- Front wall of a mower carrier's tub, removable, and a skid for its sloping nose. Datum: x forward from the rear axle, y left, z up from the ground; mm.
- Tub: 540 wide. Two posts end at x = 481, with M8 threads at y = ±258, z = 332.
- Nose underside: rises 30° from x = 302, z = 110. M6 nuts 38 and 168 up the slope, at y = ±90 and ±250.
- Two arms, 40 square, pass at y = ±208, z = 291.
- Lift guide at y = 0, z = 284: 50 spigot, 84 flange, six M5 on a 68 circle. It brings up to 4.6 kN, vertically, at x = 491.
- Sockets: M16 at y = 158, z = 284; M32 at y = −100, z = 246.
- Two lamps stand on top, at z = 350: M4 at x = 458, y = ±33 and ±153.
- A fan's 87 m³/h must leave here.
- Stones, wet grass. 300 a year.

Wall, lamp shelf and skid are three flat faces in a row, so they come from one 4 mm sheet of S235 with two bends, powder-coated.

- **Shelf:** the top is bent back at z = 350 and reaches 41 mm behind the front face. It carries the lamps and stiffens the upper edge.
- **Skid:** the foot is bent back under the nose, with 184 mm of flat length on eight M6 screws. Stones strike this second layer, which can be replaced.
- **Lift guide:** its force runs parallel to the sheet, 8 mm ahead of its middle. The spigot's edge sees 4600 / (50 × 4) = 23 MPa. The moment, 4600 × 8 = 37 N m, tips the flange, whose edges press with 37 000 / 84 = 440 N. The lower edge is 26 mm from the bend, so a strip as wide as the flange sees roughly 440 × 26 / (84 × 4² / 6) = 51 MPa. S235 holds both.
- **Arm windows:** 43 mm wide, which leaves 1.5 mm beside each arm, but 95 mm high. The free area of both, about 5000 mm², lets the fan's air out at roughly 5 m/s.
- **Upper M8 holes:** their edges lie 4.5 mm from the bend and would be drawn out of round, so they are drilled after bending.

The model, in CadQuery:

```python
"""Bulkhead."""

import math
import cadquery as cq

RAIL_Y = 208  # middle of each arm
LIFT_Z = 284
CLEAR = {3: 3.4, 4: 4.5, 5: 5.5, 6: 6.6, 8: 9, 10: 11, 12: 13}


def at_angle(r, angle, centre=(0, 0)):
    return (centre[0] + r * math.cos(math.radians(angle)), centre[1] + r * math.sin(math.radians(angle)))


def circle_of(pcd, count, start=0):
    return [at_angle(pcd / 2, start + 360 * k / count) for k in range(count)]


TUB_HALF = 270
FLOOR_Z = 110
SLOPE_X = 302
SLOPE = 30
BULK_X, BULK_T, BULK_TOP, BULK_R = 485, 4, 350, 5
BULK_IN = BULK_X - BULK_T
SHELF_L, SKID_L = 32, 184
WINDOW_W, WINDOW_Z = 43, (234, 329)
FRONT_SCREW = (258, 332)
SKID_SCREWS = [(s, y) for s in (38, 168) for y in (-250, -90, 90, 250)]  # up the slope, and across
FLANGE_PCD = 68
FLANGE_PILOT = 50
SIGNAL_SOCKET, DECK_SOCKET = (158, 284), (-100, 246)  # y and z on the bulkhead
LIGHT_X = 464
LIGHT_Y = 93
LIGHT_SCREWS = (-60, 60)


def slope_z(x):
    """Height of the nose's underside."""
    return FLOOR_Z + (x - SLOPE_X) * math.tan(math.radians(SLOPE))


def moved_by(spots, centre):
    return [(centre[0] + x, centre[1] + y) for x, y in spots]


SLOPE_PLANE = cq.Plane(
    origin=(SLOPE_X, 0, FLOOR_Z),
    xDir=(math.cos(math.radians(SLOPE)), 0, math.sin(math.radians(SLOPE))),
    normal=(-math.sin(math.radians(SLOPE)), 0, math.cos(math.radians(SLOPE))),
)

top, foot = BULK_TOP - BULK_T - BULK_R, slope_z(BULK_IN) + BULK_R * math.tan(math.radians(45 - SLOPE / 2))

# Centres of the two bends, and the ends of the lower one
bend_x, outer_r = BULK_IN - BULK_R, BULK_R + BULK_T
upper, lower = (bend_x, top), (bend_x, foot)
skid_outer = at_angle(outer_r, SLOPE - 90, lower)
skid_inner = at_angle(BULK_R, SLOPE - 90, lower)

# The bent sheet, seen from the side
bulkhead = (
    cq.Workplane("XZ")
    .moveTo(bend_x - SHELF_L, BULK_TOP)
    .lineTo(bend_x, BULK_TOP)
    .threePointArc(at_angle(outer_r, 45, upper), (BULK_X, top))
    .lineTo(BULK_X, foot)
    .threePointArc(at_angle(outer_r, (SLOPE - 90) / 2, lower), skid_outer)
    .lineTo(*at_angle(SKID_L, 180 + SLOPE, skid_outer))
    .lineTo(*at_angle(SKID_L, 180 + SLOPE, skid_inner))
    .lineTo(*skid_inner)
    .threePointArc(at_angle(BULK_R, (SLOPE - 90) / 2, lower), (BULK_IN, foot))
    .lineTo(BULK_IN, top)
    .threePointArc(at_angle(BULK_R, 45, upper), (bend_x, BULK_TOP - BULK_T))
    .lineTo(bend_x - SHELF_L, BULK_TOP - BULK_T)
    .close()
    .extrude(TUB_HALF, both=True)
)

windows = (
    cq.Sketch()
    .push([(s * RAIL_Y, sum(WINDOW_Z) / 2) for s in (-1, 1)])
    .rect(WINDOW_W, WINDOW_Z[1] - WINDOW_Z[0])
    .reset()
    .vertices()
    .fillet(2)
)

# Windows and holes in the upright wall
bulkhead = (
    bulkhead.copyWorkplane(cq.Workplane("YZ", origin=(BULK_X, 0, 0)))
    .placeSketch(windows)
    .cutBlind(-BULK_T)
    .pushPoints([(0, LIFT_Z)])
    .circle((FLANGE_PILOT + 0.4) / 2)
    .cutBlind(-BULK_T)
    .pushPoints(moved_by(circle_of(FLANGE_PCD, 6), (0, LIFT_Z)))
    .circle(CLEAR[5] / 2)
    .cutBlind(-BULK_T)
    .pushPoints([(s * FRONT_SCREW[0], FRONT_SCREW[1]) for s in (-1, 1)])
    .circle(CLEAR[8] / 2)
    .cutBlind(-BULK_T)
    .pushPoints([SIGNAL_SOCKET])
    .circle(16.5 / 2)
    .cutBlind(-BULK_T)
    .pushPoints([DECK_SOCKET])
    .circle(32.5 / 2)
    .cutBlind(-BULK_T)
)

# Screw holes in the skid and the shelf
bulkhead = (
    bulkhead.copyWorkplane(cq.Workplane(SLOPE_PLANE))
    .pushPoints(SKID_SCREWS)
    .circle(CLEAR[6] / 2)
    .cutBlind(-BULK_T)
    .copyWorkplane(cq.Workplane("XY", origin=(0, 0, BULK_TOP)))
    .pushPoints([(LIGHT_X - 6, s * LIGHT_Y + y) for s in (-1, 1) for y in LIGHT_SCREWS])
    .circle(CLEAR[4] / 2)
    .cutBlind(-BULK_T)
)

result = bulkhead
```
